Two parallel 10 mm shafts, 80 mm apart, are linked one to one by a toothed belt inside a flat case on a robot's wrist; the same pulley goes on both, which makes 1,000 a year. The belt has 5 mm round teeth, is 9 mm wide and needs 20 teeth on each pulley. Its middle runs 9.5 mm above the case's floor. Each shaft ends 23 mm above that floor and has a flat, 4.5 mm from its axis, over the last 9 mm. The case's wall comes no nearer than 30 mm to either shaft. Torque reaches 1.5 N m in both directions, the case is dry, and the belt must be kept on the pulleys at both edges.

The flat begins above the belt, so the fixing has to sit there as well. I give the pulley a 22 mm hub on its outer side, 8 mm long, with an M4 set screw that bears on the flat. The screw is 6 mm long and ends just inside the hub's surface.

At 1.5 N m the belt pulls with only 1.5 / 0.0159 = 94 N, so 6061 aluminium will do, and it keeps weight off the end of the arm. The pulley is turned and reamed to 10.02 mm, and the 20 grooves are milled 11 mm long, which leaves the belt 1 mm at each side.

Both edges need a rim, but a cutter can't mill grooves between two of them. The inner rim, 36 mm across and 1.5 thick, is therefore part of the pulley and clears the floor by 2.5 mm. The outer side is left open for the cutter, and the hub serves as the press seat for a separate ring.

CAD program (CadQuery, mm):

```python
"""Wrist pulley. z = 0 is where the grooves begin, 4 mm above the case's floor; the hub points away from the floor."""

import math
import cadquery as cq

BELT_PITCH = 5
BELT_LAND = 0.57
GROOVE = 1.6, 2.2  # radius and depth
WRIST_TEETH = 20
PULLEY_FACE = 11
WRIST_PULLEY_D = round(WRIST_TEETH * BELT_PITCH / math.pi - 2 * BELT_LAND, 2)
START, END = -1.5, 19
FLANGE_D, HUB_D, BORE = 36, 22, 10.02
EDGE = 0.3
WRIST_PULLEY_SCREW = 15
SCREW_D = 4


def turn():
    """The flange, the toothed part and the hub, with the edges broken."""
    flange, rim, hub, bore = FLANGE_D / 2, WRIST_PULLEY_D / 2, HUB_D / 2, BORE / 2
    corners = [
        (flange - EDGE, START),
        (flange, START + EDGE),
        (flange, -EDGE),
        (flange - EDGE, 0),
        (rim, 0),
        (rim, PULLEY_FACE - EDGE),
        (rim - EDGE, PULLEY_FACE),
        (hub, PULLEY_FACE),
        (hub, END - EDGE),
        (hub - EDGE, END),
        (bore + EDGE, END),
        (bore, END - EDGE),
        (bore, START + EDGE),
        (bore + EDGE, START),
    ]
    return cq.Workplane("XZ").polyline(corners).close().revolve(360, (0, 0, 0), (0, 1, 0))


def grooves(d, teeth, face=PULLEY_FACE):
    radius, depth = GROOVE
    return (
        cq.Workplane("XY")
        .polarArray(d / 2, 0, 360, teeth)
        .slot2D(2 * depth, 2 * radius)
        .extrude(face)
    )


def set_screw_hole(d, z):
    return cq.Workplane("YZ", origin=(3, 0, z)).circle(SCREW_D / 2).extrude(d / 2 - 3)


pulley = (
    turn()
    .cut(grooves(WRIST_PULLEY_D, WRIST_TEETH))
    .cut(set_screw_hole(HUB_D, WRIST_PULLEY_SCREW))
)

result = pulley
```
